A tote gripper's long frame needs a side piece that reaches out over the tote's rim and carries a landing pad and two guides. y is from the frame's middle, heights from its top face, lengths from the part's centre.

1. The frame's top is flat out to y = 57, with M5 threads at y = 36, ±170 mm.
2. A hub, 78 mm across, turns in a hole through the frame's top and stands up above it, 51 mm off the part's centre. Its screw heads sweep a 53 mm radius, 4 mm above the frame.
3. The pad, 400 x 26 x 10 mm, hangs at y = 187 with its underside 138 mm down, on M4 screws at ±150 mm.
4. The guides hang at the same level on M6 screws at y = 124 and 158, ±190 mm.
5. If the hoist rope goes slack, the pad pushes up with 340 N.
6. 12 a year, indoors.

One 3 mm S355MC sheet, bent twice into a Z, links the frame's top to the pad's level: a flange from y = 26, a web at y = 100 and a lip out to y = 200. It is 422 mm long, enough for pad and guides, and all holes are laser cut flat.

The top flange has a 230 x 32 mm notch. Without it the hub, which reaches y = 39, would run into the sheet, and its screw heads would pass only 1 mm above.

The lip is safe: 340 N x 85 mm over 422 mm of bend gives about 46 MPa. The notch is the weak spot. At the frame's screws only 181 mm of sheet is left, and 340 x 151 / (181 x 3² / 6) = 189 MPa. That rules out DC01, which may yield anywhere between 140 and 280 MPa: the stress is 35% over the lower figure, and a test of one sheet wouldn't clear a softer one. So the steel is S355MC, which yields at 355 MPa or more, 1.9 times the stress.

The model, in FreeCAD:

```python
"""Rear apron. The brief's y runs along x here and its lengths along y; the frame's top face is at z = 1018."""

import math

import FreeCAD as App
import Part
from FreeCAD import Vector

CLEAR = {3: 3.4, 4: 4.5, 5: 5.5, 6: 6.6, 8: 9, 10: 11, 12: 13.5, 16: 17.5, 20: 22}
FRAME_Z = 1012
FRAME_T = 6
APRON_L = 422
APRON_Y = (26, 100, 200)
APRON_Z = 890
APRON_T = 3  # S355MC: DC01 could yield beside the notch
APRON_BOLTS = [(-170, 36), (170, 36)]
REST_Y = 187
REST_BOLTS = (-150, 150)
SIDE_GUIDE_X = (-190, 190)
SIDE_GUIDE_BOLTS = (124, 158)


def outline(*corners):
    """A face in XY through square corners (x, y) or (x, y, radius)."""
    points = [Vector(x, y, 0) for x, y, *radius in corners]
    bends = []
    for i, (x, y, *radius) in enumerate(corners):
        r = radius[0] if radius else 0
        p = points[i]
        a = (points[i - 1] - p).normalize() * r
        b = (points[(i + 1) % len(points)] - p).normalize() * r
        bends.append((p + a, p + (a + b) * (1 - math.sqrt(0.5)), p + b))
    edges = []
    for i, (start, middle, end) in enumerate(bends):
        edges.append(Part.LineSegment(bends[i - 1][2], start).toShape())
        if len(corners[i]) > 2:
            edges.append(Part.Arc(start, middle, end).toShape())
    return Part.Face(Part.Wire(edges))


def rectangle(x0, x1, y0, y1, *radius):
    return outline(*[(x, y, *radius) for x, y in ((x0, y0), (x1, y0), (x1, y1), (x0, y1))])


def holes(d, points):
    """Cylinders along z for through holes in the sheet."""
    return [Part.makeCylinder(d / 2, 200, Vector(x, y, APRON_Z - 10)) for x, y in points]


(inner, web, outer), top, t = APRON_Y, FRAME_Z + FRAME_T, APRON_T
profile = outline((inner, top), (web, top, t), (web, APRON_Z, 2 * t), (outer, APRON_Z), (outer, APRON_Z + t),
                  (web + t, APRON_Z + t, t), (web + t, top + t, 2 * t), (inner, top + t))
profile.rotate(Vector(0, 0, 0), Vector(1, 0, 0), 90)
profile.translate(Vector(0, APRON_L / 2, 0))
sheet = profile.extrude(Vector(0, -APRON_L, 0))

notch = rectangle(0, 58, -115, 115, 8).translated(Vector(0, 0, top - 1)).extrude(Vector(0, 0, t + 2))
sheet = sheet.cut(notch)
sheet = sheet.cut(holes(CLEAR[5], [(y, x) for x, y in APRON_BOLTS])
                  + holes(CLEAR[4], [(REST_Y, x) for x in REST_BOLTS])
                  + holes(CLEAR[6], [(y, x) for x in SIDE_GUIDE_X for y in SIDE_GUIDE_BOLTS]))

result = sheet
Part.show(result)
```
